- Gives a battery box's drop-down door something to seal and latch against.
- Datum: the door's hinge axis, on the box's middle line.
- Box inside: 759 mm wide, from 13.5 mm below the axis to 440.5 mm above, in 1.5 mm steel sheet.
- The shut door's rim is a rectangle 712 mm wide, from 3.5 to 416 mm up. It presses a 12 mm wide foam strip, centred on the rim.
- The latch turns 372 mm up. Its cam reaches 42 mm upward when locked; when open, it needs 30 mm above its axis.
- A battery 330 × 175 × 240 mm high must pass through.
- Two door stays pull about 50 N each from near the sides.
- Rain and dust outside; 150 a year.

The foam needs a flat, unbroken face on all four sides, so the jamb is a single frame cut from 2 mm DC01 sheet. Four strips would put joints under the seal.

It fills the box at 759 × 454 mm and is welded in all round. The window is 696 mm wide and runs from 12 to 405 mm up, with 8 mm corners. At the sides and bottom its edge lies 1 mm inside the foam, which leaves the widest opening the seal allows.

The latch sets the top edge. At 405 mm, the open cam passes with 3 mm to spare, and the locked cam overlaps the frame by 9 mm. The battery goes through with ample room for hands.

The side strips are 31.5 mm wide, and the stays' tabs are welded to the window's edges. The piece cut from the window is large enough to yield smaller sheet parts. The frame is powder coated with the box.

The part in CadQuery (millimetres):

```python
"""Door jamb. A frame welded in all round the box, behind its opening: the door shuts on its seal, and the latch's cam turns in behind it. Origin on the frame's back face, level with the hinge axis and 31 mm behind it; y points up and z toward the door."""

import cadquery as cq

TUBE = 50.8
HALF = TUBE / 2
RECEIVER_TUBE = (63.5, 6, 8)
SHEET = 1.5
TRAY = 2
TYRE_R = 278
FRAME_Z = TYRE_R + TUBE
FRAME_LOW = FRAME_Z - HALF
RECEIVER_HALF = RECEIVER_TUBE[0] / 2
RECEIVER_Z = FRAME_LOW + RECEIVER_HALF
RECEIVER_TOP = RECEIVER_Z + RECEIVER_HALF
BOX_W = 762
BOX_H = 457
BOX_FLOOR = RECEIVER_TOP + SHEET
SILL = (25, 10)
PIANO_R = 3.5
DOOR_Z = BOX_FLOOR + SILL[1] + PIANO_R
JAMB_HALF = 348
JAMB_ZS = (12, 405)


def slab(xs, ys, zs, radius=0):
    """A block between two x, two y and two z, with its upright edges rounded."""
    block = cq.Workplane("XY", origin=(xs[0], ys[0], zs[0])).box(
        xs[1] - xs[0], ys[1] - ys[0], zs[1] - zs[0], centered=False
    )
    return block.edges("|Z").fillet(radius) if radius else block


side, floor = BOX_W / 2 - SHEET, BOX_FLOOR - DOOR_Z
jamb = slab((-side, side), (floor, floor + BOX_H - 2 * SHEET), (0, TRAY)).cut(
    slab((-JAMB_HALF, JAMB_HALF), JAMB_ZS, (0, TRAY), 8)
)

result = jamb
```
